- Upper seat for the coil spring that presses a robot's driven wheel to the floor.
- The spring is 25 outside and 19 inside, and 56 long as fitted. It pushes with 189 N, and 230 N when the wheel is fully up.
- An 8 mm steel rod runs up its middle. A lock nut, M8 and 13 across flats, holds the cap down and sets the load.
- A soft buffer sits on the rod inside the spring, 17 in diameter. Its top is 15 above the spring's foot. When the wheel rises, the arm squeezes this buffer, which needs backing from above.
- The spring's foot tilts with the arm, by up to 5.9°.
- Dust, and no grease.
- Two per robot, 80 a year.

Three jobs meet on one rod: seat the spring, keep it straight and back the buffer. A single top-hat shape does them all.

The flange is 26 in diameter and 4 thick, just over the spring's 25. Below it a sleeve runs down 56 − 15 = 41 mm to the buffer's top. The sleeve is 17 in diameter, like the buffer, and leaves 1 mm to the coils. It guides the spring over most of its length while the foot tilts.

Acetal slides on the coils without grease and doesn't grind. The bore of 8.2 slips over the rod. Under the nut, 230 N on roughly 50 mm² is about 5 MPa, which acetal bears easily; the buffer's push comes on top at the end of travel.

It is turned from rod, drilled and parted off, then faced to length. A short taper at the sleeve's end helps it into the spring.

CAD program (FreeCAD, mm):

```python
"""Spring cap."""

import FreeCAD as App
import Part
from FreeCAD import Vector

FLOOR_GAP = 29
TRAY_T = 4
SEAT_Z = 53
SEAT_T = 10
ROD_D = 8
SPRING_L = 56
CAP_D = 26
CAP_T = 4
BUFFER_D = 17
BUFFER_L = 11
TRAY_TOP = FLOOR_GAP + TRAY_T
BUFFER_GAP = SEAT_Z - SEAT_T / 2 - TRAY_TOP - BUFFER_L
CAP_GUIDE = SPRING_L - BUFFER_GAP - BUFFER_L


def turned(*profile):
    """Half the section of a round piece, from (diameter, z) points."""
    points = [Vector(d / 2, 0, z) for d, z in profile]
    return Part.Face(Part.makePolygon(points + points[:1]))


CAP_OUTSIDE = [(BUFFER_D - 2, -CAP_GUIDE), (BUFFER_D, 1 - CAP_GUIDE), (BUFFER_D, 0), (CAP_D, 0), (CAP_D, CAP_T)]
CAP_BORE = ROD_D + 0.2

section = turned(*CAP_OUTSIDE, (CAP_BORE, CAP_T), (CAP_BORE, -CAP_GUIDE))
cap = section.revolve(Vector(0, 0, 0), Vector(0, 0, 1), 360)

result = cap
Part.show(result)
```
